- Cross member that holds the two sides of a spray boat's stern together, fitted in two places; 80 a year.
- Place one: on top of two frame rails, each 25.4 mm wide, with centrelines 392 mm apart and an M6 thread in each.
- Place two: on top of the two boom feet, at the same width and spacing. Here the same M6 screw also holds the foot down.
- Both are fitted after welding, from above.
- When somebody leans on one end of the boom, one side is pushed down with 160 N and the other pulled up with 110 N. The rails can bear this alone; this member is to steady them.
- Nothing may stand out beyond the rails' outer faces. Outdoors, wet.

Since the rails carry the load by themselves, this piece adds stiffness, and I don't size it by stress. A length of 25.4 mm square 6061-T6 tube with 3.2 mm wall gives it broad, flat seats on both rails and feet, and saves a separate stock size.

It is sawn to 417.4 mm, which brings its ends flush with the rails' outer faces. Vertical 6.6 mm holes at ±196 mm take the M6 screws, which run through both walls and clamp the tube onto its seats. Because it is screwed on, it can follow the welded frame as it comes out of the jig.

The spacing is the same in both places, so one piece serves twice. Two more 6.6 mm holes are drilled at ±102 mm. The ends stay open and let water out.

The model, in build123d:

```python
"""Stern tie."""

import math
from build123d import *

PORT, STARBOARD = SIDES = (-1, 1)
ON_BASE = (Align.CENTER, Align.CENTER, Align.MIN)
DECK_Z = 245
FLOAT_Y = 349
FLOAT_SCREW_Y = 104
TUBE = 25.4
HALF = TUBE / 2
FRAME_WALL = 3.2
FRAME_TOP = DECK_Z + TUBE
M6_CLEAR = 6.6
M5_CLEAR = 5.5
VENT_D = 4
NUT_HOLE, NUT_SINK = 9, 11  # open countersunk M6 rivet nuts
FLOAT_BOLT_CLEAR, DRIVER_HOLE = 9, 9  # the floats grow and shrink under the frame
RAIL_Y, RAIL_FROM, RAIL_TO = 196, -500, 758
OUTER_RAIL_Y = 482
BEARER_XS = (-420, 144)
DECK_TUBE_XS = (-485, -76)
CROSS_TUBE_HOLES, RAIL_HOLES, OUTER_RAIL_HOLES = (-131, -31, 31, 131), (-265, -215, -190, 460, 485), (55, 95)  # spare fixing holes
STERN_TIE_X, STERN_TIE_HOLE = 588, 102
INNER_SPAN, OUTER_SPAN = 2 * RAIL_Y - TUBE, 2 * RAIL_Y + TUBE
BEARER_L, BEARER_Y = OUTER_RAIL_Y - RAIL_Y - TUBE, (OUTER_RAIL_Y + RAIL_Y) / 2
MAST_TOP = 713
TANK_X, TANK_Z = -533, 187
TANK_L = 530
INSERT_Z = 123
INSERT_BOSS_H = 2
CRADLE_TOP, CRADLE_Y = TANK_Z, RAIL_Y - TUBE
TANK_POST_X, TANK_POST_TOP = TANK_X - TANK_L / 2 - INSERT_BOSS_H - HALF, TANK_Z + INSERT_Z + 20
HANGER_XS = (-300, -487)
MOTOR_PLATE_BOLT_X = 22
BEARING_PLATE_BOLT_X = 25
BEARING_BOLT_CLEAR = 10  # the bearing plate can shift 2 each way, and is tightened where the shaft puts it
POST_FROM, FOOT_BOLT_XS, POST_HOLE_Z, POST_BOLT_Z, CORNER_BOLT_X = 683, (725, 748), 332, 415, 703
POST_X = POST_FROM + HALF
FOOT_Z = FRAME_TOP + TUBE + HALF
ARM_TOP, ARM_TO, ARM_MITRE = 478, 960, 35
ARM_FROM = POST_FROM + HALF * math.tan(math.radians(ARM_MITRE))
BOOM_X, BAR_L = 937, 960
HINGE_Y = 440
WING_L = 620
HEEL_R = 13.5
CHEEK_BOLT_Y = 12
SLEEVE_HOLE = 12.8
INNER_NOZZLE_Y = 358
WING_NOZZLE = 600
BAR_HOLE, WING_HOLES = 390, (90, 130, 295, 460)  # spare holes, for other nozzle spacings
PUMP_PLATE_BOLT_XS = (216, 326)
BATTERY_SCREW_Y = 114  # the screws bear on the box's floor through large washers
BOX_Z = 563
BOX_H = 245
BOX_BOLT_V = BOX_H / 2 + 12
MOTOR_PLUG_X = 114
PLUG_PILOT = 2.8
TUBES = {
    "rail": (RAIL_FROM, RAIL_TO, [(x, NUT_HOLE, "nut") for x in (*PUMP_PLATE_BOLT_XS, STERN_TIE_X)] + [(x * MOTOR_PLATE_BOLT_X, DRIVER_HOLE, "Y") for x in SIDES]
             + [(x, M6_CLEAR, "top") for x in RAIL_HOLES]),
    "outer_rail": (DECK_TUBE_XS[0] - HALF, BEARER_XS[1] + HALF, [(x * BEARING_PLATE_BOLT_X, BEARING_BOLT_CLEAR, "Y") for x in SIDES] + [(x, M6_CLEAR, "top") for x in OUTER_RAIL_HOLES]),
    "motor_rail": (DECK_TUBE_XS[1] + HALF, BEARER_XS[1] - HALF, [(x * MOTOR_PLATE_BOLT_X, M6_CLEAR, "Y") for x in SIDES] + [(MOTOR_PLUG_X, PLUG_PILOT, "top")]),
    "float_bearer": (-BEARER_L / 2, BEARER_L / 2, [(FLOAT_Y - BEARER_Y + y * FLOAT_SCREW_Y, FLOAT_BOLT_CLEAR, "Z") for y in SIDES]),
    "deck_tube": (-BEARER_L / 2, BEARER_L / 2, [(0, VENT_D, "vent")]),
    "cross_tube": (-INNER_SPAN / 2, INNER_SPAN / 2, [(y, M6_CLEAR, "Z") for y in CROSS_TUBE_HOLES]),
    "battery_tube": (-INNER_SPAN / 2, INNER_SPAN / 2, [(0, VENT_D, "vent")] + [(y * BATTERY_SCREW_Y, NUT_HOLE, "nut") for y in SIDES]),
    "cradle_rail": (TANK_POST_X - HALF, HANGER_XS[0] + HALF, []),
    "cradle_tube": (HALF - CRADLE_Y, CRADLE_Y - HALF, [(0, VENT_D, "vent")]),
    "tank_post": (CRADLE_TOP, TANK_POST_TOP, [(CRADLE_TOP + 10, VENT_D, "vent"), (TANK_Z + INSERT_Z, 11, "Z")]),
    "hanger": (CRADLE_TOP, FRAME_TOP, [(CRADLE_TOP + 10, VENT_D, "vent")]),
    "mast": (FRAME_TOP, MAST_TOP, [(FRAME_TOP + 10, VENT_D, "vent")] + [(BOX_Z + v * BOX_BOLT_V, M6_CLEAR, "Z") for v in SIDES]),
    "stern_tie": (-OUTER_SPAN / 2, OUTER_SPAN / 2, [(y * at, M6_CLEAR, "Z") for y in SIDES for at in (STERN_TIE_HOLE, RAIL_Y)]),
    "riser": (POST_FROM, RAIL_TO, [(x, NUT_HOLE, "nut") for x in FOOT_BOLT_XS]),
    "boom_foot": (POST_FROM, RAIL_TO, [(POST_X, VENT_D, "top")] + [(x, M6_CLEAR, "Z") for x in FOOT_BOLT_XS]),
    "boom_post": (FOOT_Z + HALF, ARM_TOP - TUBE, [(z, M6_CLEAR, "Y") for z in (POST_HOLE_Z, POST_BOLT_Z)]),
    "boom_arm": (ARM_FROM, ARM_TO, [(BOOM_X, M6_CLEAR, "Z"), (CORNER_BOLT_X, M6_CLEAR, "Y")]),
    "centre_bar": (-BAR_L / 2, BAR_L / 2, [(y * at, d, way) for y in SIDES for at, d, way in (
        (RAIL_Y, M6_CLEAR, "Z"), (INNER_NOZZLE_Y, M5_CLEAR, "Z"), (BAR_HOLE, M5_CLEAR, "top"), (HINGE_Y - CHEEK_BOLT_Y, SLEEVE_HOLE, "Y"), (HINGE_Y + CHEEK_BOLT_Y, SLEEVE_HOLE, "Y"))]),
    "boom_wing": (-HEEL_R - 1, WING_L, [(0, SLEEVE_HOLE, "Y")] + [(x, M5_CLEAR, "Z") for x in (*WING_HOLES, WING_NOZZLE)]),
}


def seat(origin, z_dir, x_dir=None):
    """A place whose z axis points along z_dir."""
    return Location(Plane(origin=origin, x_dir=x_dir, z_dir=z_dir))


def barrel(d, start, end, mode=Mode.ADD):
    """Adds or cuts a cylinder between two points."""
    start, end = Vector(start), Vector(end)
    with Locations(seat(start, end - start)):
        Cylinder(d / 2, (end - start).length, align=ON_BASE, mode=mode)


name = "stern_tie"
mitre = 0

start, end, holes = TUBES[name]
lean = HALF * math.tan(math.radians(mitre))
with BuildPart() as piece:
    with BuildSketch(Plane.XZ):
        Polygon((start - lean, -HALF), (end, -HALF), (end, HALF), (start + lean, HALF), align=None)
    extrude(amount=HALF, both=True)
    with BuildSketch(Plane.YZ.offset(end)):
        Rectangle(TUBE - 2 * FRAME_WALL, TUBE - 2 * FRAME_WALL)
    extrude(amount=start - end - TUBE, mode=Mode.SUBTRACT)
    for x, d, way in holes:
        if way == "nut":
            with Locations((x, 0, HALF)):
                CounterSinkHole(d / 2, NUT_SINK / 2, depth=HALF, counter_sink_angle=90)
        else:
            mouths = {"Y": ((x, -TUBE, 0), (x, TUBE, 0)), "Z": ((x, 0, -TUBE), (x, 0, TUBE)), "vent": ((x, 0, -TUBE), (x, 0, 0)), "top": ((x, 0, TUBE), (x, 0, 0))}
            barrel(d, *mouths[way], Mode.SUBTRACT)

result = piece.part
```
